- Job: the visible front of a benchtop water purifier, with room for the user's vessel. 500 a year.
- Datum: x from the cabinet's centre, y back from its front, z from the bench.
- It meets the other covers at y 130. Their outline there is 320 mm wide from z 5 to 268, then bows in (radius 1650) to a 7 degree lean, with its top at z 552.
- Vessels stand on the bench under an outlet at x 0, y 4; the usual bottle is 101 mm across, and some are 300 mm tall.
- A control pod, 155 mm wide, starts at z 468.5. Its flat back is at y 84, with M4 screws at x ±30, z 492 and 522 into a bracket whose face is at y 87.
- A 6.35 mm tube passes at x 0, z 500, and a cable with its grommet at z 524.
- The chassis offers two M4 threads from below at x ±100, y 110.
- It is wiped with 70% ethanol.

A bottle in front and a flat seam behind leave a deep recess between two pillars only about 10 mm wide at the front. Heated sheet would thin badly there, and 500 a year hardly pays for an injection tool of this size. Polyurethane cast between two tool halves keeps the wall at 3 mm right into the pillars; paint gives the finish.

The recess is an arc of 180 mm radius, 77 mm deep and open to the bench. A 101 mm bottle under the outlet clears its back by 22 mm.

Above it, a notch 158 mm wide at the back gives the pod 1.5 mm a side. Its rear wall is 3 mm thick from y 84 to 87, so the pod's screws clamp it on the bracket.

Faces along the pull have 1.2 degrees of draft, and the edges are rounded. Six screw holes of 5.5 mm and passages of 12 and 24 mm are drilled afterwards.

The model, in build123d:

```python
"""Front cover."""

from functools import cache
from math import radians, sin, tan
from build123d import *

HALF = 160
SKIRT = 5
TOP = 552
EDGE_R = 7
BOW_R = 1650
LEAN = 7
SEAM_Y = 130
SEAM_Z = 469
KNEE_Z = SEAM_Z - BOW_R * sin(radians(LEAN))
WALL, FORM_DRAFT = 3, 1.2
FACE_Z, FACE_R, FACE_LEAN, BROW_R, CROWN_Y, CROWN_R = 230, 1200, 14.8, 25, 108, 60
RECESS, RECESS_R, NOTCH_HALF, NOTCH_Y, NOTCH_Z, NOTCH_R = 77, 180, 79, 84, 463, 3
POD_Y = 83
POD_Z = 468.5
POD_TOP = 612
POD_WALL = 2.5
MOULD_DRAFT = 1
PAD_H = 136
COVER_HOLE = 5.5
GROMMET_HOLE = 20
POD_STANDOFF = (7.1, 8)
TOE_FIX = [(x, 20) for x in (-100, 100)]
POD_FIX = [(x, z) for x in (-30, 30) for z in (492, 522)]
RIBBON_Z = 524
POD_SCREWS = [(x, 30) for x in (-50, 50)]
LEG_Z = POD_Z + POD_WALL + (POD_Y - POD_SCREWS[0][1]) * tan(radians(MOULD_DRAFT)) + POD_STANDOFF[1] + 0.03  # top of the pod's steel leg
SOCKET_PORT = 20
UP = (Align.CENTER, Align.CENTER, Align.MIN)
Y = Vector(0, 1, 0)
CUT = Mode.SUBTRACT


def rod(start, way, d, length, mode=Mode.ADD):
    add(Solid.make_cylinder(d / 2, length, Plane(start, z_dir=way)), mode=mode)


def bore(start, way, d, depth):
    rod(start, way, d, depth, CUT)


def outline(inset=0, top=TOP, bottom=SKIRT):
    """The cabinet seen from the front."""
    with BuildSketch() as section:
        with BuildLine():
            side = Polyline((0, bottom + inset), (HALF - inset, bottom + inset), (HALF - inset, KNEE_Z))
            bow = JernArc(side @ 1, (0, 1), BOW_R - inset, LEAN)
            lean = PolarLine(bow @ 1, top - inset - (bow @ 1).Y, 90 + LEAN, length_mode=LengthMode.VERTICAL)
            Line(lean @ 1, (0, top - inset))
            mirror(about=Plane.YZ)
        make_face()
    return section.sketch


def creases(part):
    """The outside edges at which faces meet at an angle."""
    def sharp(edge):
        first, second = (face.normal_at(edge @ 0.5) for face in part.faces() if edge in face.edges())
        return first.get_angle(second) > 5
    return [edge for edge in part.edges() if (edge @ 0.5).Y < SEAM_Y - 1 and sharp(edge)]


@cache
def front_form(inset, back=SEAM_Y):
    """The solid inside the front cover's outer (0) or inner (WALL) face."""
    slope = tan(radians(FORM_DRAFT))
    with BuildPart() as form:
        for y in (back, -10):
            with BuildSketch(Plane.XZ.offset(-y)):
                add(outline(inset + (SEAM_Y - y) * slope, top=POD_TOP))
        loft(ruled=True)
        with BuildSketch(Plane.YZ) as profile:
            with BuildLine():
                face = Line((0, -20), (0, FACE_Z))
                bow = JernArc(face @ 1, face % 1, FACE_R, -FACE_LEAN)
                crown = Vector(CROWN_Y, TOP - (SEAM_Y - CROWN_Y) * slope)
                Polyline(bow @ 1, crown, (SEAM_Y + 10, TOP + 10 * slope), (SEAM_Y + 10, -20), face @ 0)
            make_face()
            fillet(profile.vertices().sort_by_distance(bow @ 1)[0], BROW_R)
            fillet(profile.vertices().sort_by_distance(crown)[0], CROWN_R)
            offset(amount=-inset)
        extrude(amount=2 * HALF, both=True, mode=Mode.INTERSECT)
        fillet([e for e in creases(form.part) if (e @ 0.5).Z > 20], EDGE_R - inset)
        with BuildPart(mode=CUT):  # the recess, under a brow with draft
            with Locations((0, RECESS - RECESS_R)):
                Cylinder(RECESS_R + inset, TOP, align=UP)
            split(bisect_by=Plane((0, 0, SEAM_Z + 1 + inset), z_dir=(0, slope, 1)), keep=Keep.BOTTOM)
        with BuildPart(mode=CUT) as notch:  # for the pod
            with BuildSketch(Plane.XZ.offset(-NOTCH_Y - inset)), Locations((0, NOTCH_Z - inset)):
                RectangleRounded(2 * (NOTCH_HALF + inset), PAD_H, NOTCH_R + 1 + inset, align=(Align.CENTER, Align.MIN))
            extrude(amount=NOTCH_Y, taper=-FORM_DRAFT)
            fillet(notch.faces().sort_by(Axis.Y)[-1].edges(), NOTCH_R + inset)
        fillet([e for e in creases(form.part) if e.is_interior == bool(inset)], WALL)
    return form.part


TOE = Pos(0, SEAM_Y, SKIRT) * Rot(X=180 - FORM_DRAFT)  # the front cover's underside
TOE_SCREWS = [TOE * Pos(*at) for at in TOE_FIX]
FRONT_HOLES = [(p.position, -Plane(p).z_dir, COVER_HOLE) for p in TOE_SCREWS] + [((x, NOTCH_Y, z), Y, COVER_HOLE) for x, z in POD_FIX] \
    + [((0, NOTCH_Y, z), Y, d) for z, d in ((LEG_Z + SOCKET_PORT, 12), (RIBBON_Z, GROMMET_HOLE + 4))]


@cache
def make_front_cover():
    """Cast between two tool halves, which keep the wall even out to the pillars' noses."""
    with BuildPart() as cover:
        add(front_form(0))
        add(front_form(WALL), mode=CUT)
        for at, way, d in FRONT_HOLES:
            bore(Vector(at) - way, way, d, WALL + 2)
    return cover.part


result = make_front_cover()
```
